Fingers hold this piece while they turn the crank of a small music movement. It spins on the crank's end so that it doesn't rub the skin.

- It runs on a 2.8 mm steel wire.
- Two ears on the wire, 3.7 mm across, stop it on the crank's side. A riveted head, 3.7 mm across and 0.7 mm thick, stops it on the other. Their faces are 4.8 mm apart.
- The head is formed after the piece is on, and fingers must not touch it.
- The wire's circle has a radius of 9 mm, about an axis 18.5 mm above the table. The piece must pass 5 mm clear of the table.
- Load: 10 N across the wire.
- Yearly need: 500,000, gold-coloured, for indoor use.

Free-cutting C360 brass lets the whole piece be turned, drilled and parted off in one chucking, and it takes plating well.

The bore is 2.95 mm, 0.15 mm over the wire. It bears over 4.5 mm of length, which leaves 0.3 mm of end play between ears and head. At 10 N the bearing pressure is 10 / (2.8 x 4.5), or 0.8 MPa.

Beyond the bore the piece is hollow, 4.5 mm across and 4.3 mm deep. The riveting tool reaches in there, and the finished head sits more than 3 mm below the rim, away from the fingers. The wall round the hollow is 0.65 mm.

Outside it is 5.8 mm across and 8.8 mm long, which leaves 6.6 mm above the table. A 4.6 mm neck faces the crank, and the outer edges have 0.25 mm chamfers for the fingers.

CAD program (CadQuery, mm):

```python
"""Knob."""

import cadquery as cq

PLAY = 0.15
SHAFT_D = 2.8
KNOB_D = 5.8
KNOB_L = 8.8
KNOB_CHAMFER = 0.25
NECK_D = 4.6
NECK_L = 0.7
KNOB_BORE, KNOB_HOLLOW_D, KNOB_FLOOR = SHAFT_D + PLAY, 4.5, 4.5  # hollow outer end

knob = (
    cq.Workplane("XY")
    .circle(NECK_D / 2)
    .extrude(-NECK_L)
    .faces("<Z")
    .workplane()
    .circle(KNOB_D / 2)
    .extrude(KNOB_L - NECK_L)
)
knob = knob.edges(cq.selectors.RadiusNthSelector(-1)).chamfer(KNOB_CHAMFER)
knob = knob.faces(">Z").edges().chamfer(KNOB_CHAMFER)
knob = knob.faces(">Z").workplane().hole(KNOB_BORE)
knob = knob.faces("<Z").workplane().hole(KNOB_HOLLOW_D, KNOB_L - KNOB_FLOOR)

result = knob
```
